- Carries one foot of a lathe stand, out from the middle of its base.
- Datum: where its axis meets the base middle's axis. X runs out along the arm.
- Base middle: 50 mm square tube, its axis turned 21° from this one in the level plane. Half the arms turn left and half right.
- Foot: an M12 levelling screw passes vertically through at X = 208 mm. Its weld nut, with a 14.7 mm pilot, sits underneath; a lock nut on a 24 mm washer sits on top and squeezes the arm with about 4 kN.
- A 48 mm square cap closes the outer end.
- Room: up to 260 mm from the datum.
- Load: 610 N upwards at the screw.
- 20,000 a year, for damp garages.

One piece should serve both hands, so everything about it is symmetrical top to bottom. It is 50 mm square S235 tube, sawn at 10.5° at the inner end. Turned over, the same mitre suits the other side.

The 14.8 mm hole for the weld nut's pilot goes through both walls, so the nut can be welded under either face. On the other face the 24 mm washer still has a ring 4.6 mm wide to sit on.

At the mitre the load gives 610 × 208 mm = 127 N·m, about 18 MPa in a 2.5 mm wall. The arm is 232 mm long on its axis, which leaves 24 mm beyond the screw for the nut's weld and the cap's bead. Powder coat follows welding, with the nut's thread masked.

The model, in OpenSCAD:

```openscad
// Base arm.

$fn = 96;

TUBE = 50;
TUBE_R = 4;
BASE_WALL = 2.5;
ARM_L = 232;
SPLAY = 21;
FOOT_AT = 208; // along the arm
PILOT_D = 14.8; // M12
eps = 0.01;

module rounded_square(size, radius) {
    offset(r = radius)
        square(size - 2 * radius, center = true);
}

module tube_section(size, wall, radius = TUBE_R) {
    difference() {
        rounded_square(size, radius);
        rounded_square(size - 2 * wall, radius - wall);
    }
}

module arm() {
    translate([-TUBE / 2, 0, 0])
        rotate([90, 0, 90])
            linear_extrude(ARM_L + TUBE / 2)
                tube_section(TUBE, BASE_WALL);
}

module mitre() {
    run = TUBE * tan(SPLAY / 2);
    linear_extrude(2 * TUBE, center = true)
        polygon([[run, TUBE], [-run, -TUBE], [-TUBE, -TUBE], [-TUBE, TUBE]]);
}

difference() {
    arm();
    mitre();
    translate([FOOT_AT, 0, 0])
        cylinder(d = PILOT_D, h = TUBE + 2 * eps, center = true);
}
```
